Where a suspension strut hangs on the side of a vehicle's chassis, its top joint has to stand off from the wall. The joint is a rod end with a 12 mm bore; its ball is 16 mm wide with flat faces 15.4 mm across, its centre lies 17 mm from the wall, and the head round it is 32 mm across, 12 mm wide and must be free to tilt. An M12 bolt, tightened to 60 N m into a 24 mm threaded sleeve flush with the 2 mm sheet wall, holds it all, while the strut pushes across the bolt with up to 1,500 N. Outdoors, 300 a year.

Half of the ball's width taken from 17 mm leaves 9 mm to fill, and that is the length.

The two ends have different jobs. On the wall a 26 mm foot covers the whole 24 mm sleeve and its edge, so the clamping force does not dig into thin sheet. The strut tilts the joint with 1,500 x 17 = 26 N m. With about 25 kN from the bolt, the foot stays closed up to roughly 99 N m.

At the other end the nose is 16.5 mm, just over the ball's flat face. From a 4 mm thick foot the outside tapers to it, which keeps metal away from the head, whose near face is only 2 mm beyond the nose.

The small ring at the ball takes the full clamping force, so I choose C45 rather than mild steel. It is turned from bar with a 12.1 mm bore that centres it on the bolt, then zinc plated.

The part in FreeCAD (millimetres):

```python
"""Shock spacer. Its wide foot lies on the wall, its nose on the rod end's ball."""

import FreeCAD as App
import Part
from FreeCAD import Vector

BOX_W = 480
WALL_Y = BOX_W / 2
PLATE_Y = 263.5
CLEVIS_GAP = 13
SHOCK_Y = PLATE_Y - CLEVIS_GAP / 2
ROD_END_BALL_W = 16
SHOCK_SPACER_D, SHOCK_SPACER_FOOT, SHOCK_SPACER_NOSE, SHOCK_SPACER_BORE, SHOCK_SPACER_EDGE = 26, 4, 16.5, 12.1, 0.2
SHOCK_SPACER_L = SHOCK_Y - ROD_END_BALL_W / 2 - WALL_Y


def turned(*section):
    """A half section of (diameter, z) corners, revolved about z."""
    points = [Vector(d / 2, 0, z) for d, z in section]
    face = Part.Face(Part.makePolygon(points + points[:1]))
    return face.revolve(Vector(0, 0, 0), Vector(0, 0, 1), 360)


bore, edge, top = SHOCK_SPACER_BORE, SHOCK_SPACER_EDGE, SHOCK_SPACER_L

result = turned((bore + 2 * edge, 0), (SHOCK_SPACER_D - 2 * edge, 0), (SHOCK_SPACER_D, edge), (SHOCK_SPACER_D, SHOCK_SPACER_FOOT), (SHOCK_SPACER_NOSE, top),
                (bore + 2 * edge, top), (bore, top - edge), (bore, edge))
Part.show(result)
```
